Two upright rods, 300 mm apart, join the base and head plates of a sonar lift and guide a carriage that slides 500 mm between them. The plates' facing sides are 545 mm apart, and each plate has an 11 mm hole on the rod's axis. A screw drives the carriage 110 mm to one side of the rods' plane; if the sonar jams on its way down, the screw pushes the head plate up with 2.6 kN, and the rods alone hold it. They stand over an open well in salt spray, and the yard needs eight a year.

The jammed lift is the worst case, because the push acts beside the rods and bends them. Each takes 2,600 × 110 / 2 = 143,000 N·mm. At 25 mm diameter, with the tapped hole taken off, the modulus is about 1,495 mm³ and the stress 96 N/mm². Annealed 316 yields at about 205. A 20 mm rod would reach more than 180, too close to it.

The rod also has to be a sliding surface that doesn't rust. Bright-drawn 316 bar is smooth and true enough as bought, so its outside isn't machined.

The lathe faces the bar to 545 mm, so that both ends seat squarely on the plates. It then taps each end M10, 20 mm deep in a 25 mm hole. One screw through each plate holds the rod. The 1 mm chamfers help the carriage's bushes on.

The part in FreeCAD (millimetres):

```python
"""Guide rod."""

import FreeCAD as App
import Part
from FreeCAD import Vector

LIFT_BASE_T = 20
CARRIAGE_Z = 540
CARRIAGE_T = 20
ROD_D = 25
ROD_BUSH_FLANGE_T = 5


def blind_thread(shape, d, z, way):
    """A tapped hole on the axis, 2 d deep, into the end at z."""
    core = {10: 8.5, 12: 10.2}[d]
    start = Vector(0, 0, z)
    direction = Vector(0, 0, way)
    shape = shape.cut(Part.makeCylinder(d / 2, 2 * d, start, direction))
    return shape.cut(Part.makeCylinder(core / 2, 2.5 * d, start, direction))


ROD_TOP_Z = CARRIAGE_Z + CARRIAGE_T + ROD_BUSH_FLANGE_T
ROD_L = ROD_TOP_Z - LIFT_BASE_T
length = ROD_L

rod = Part.makeCylinder(ROD_D / 2, length)
rod = rod.makeChamfer(1, [e for e in rod.Edges if isinstance(e.Curve, Part.Circle)])
rod = blind_thread(rod, 10, 0, 1)
rod = blind_thread(rod, 10, length, -1)

result = rod
Part.show(result)
```
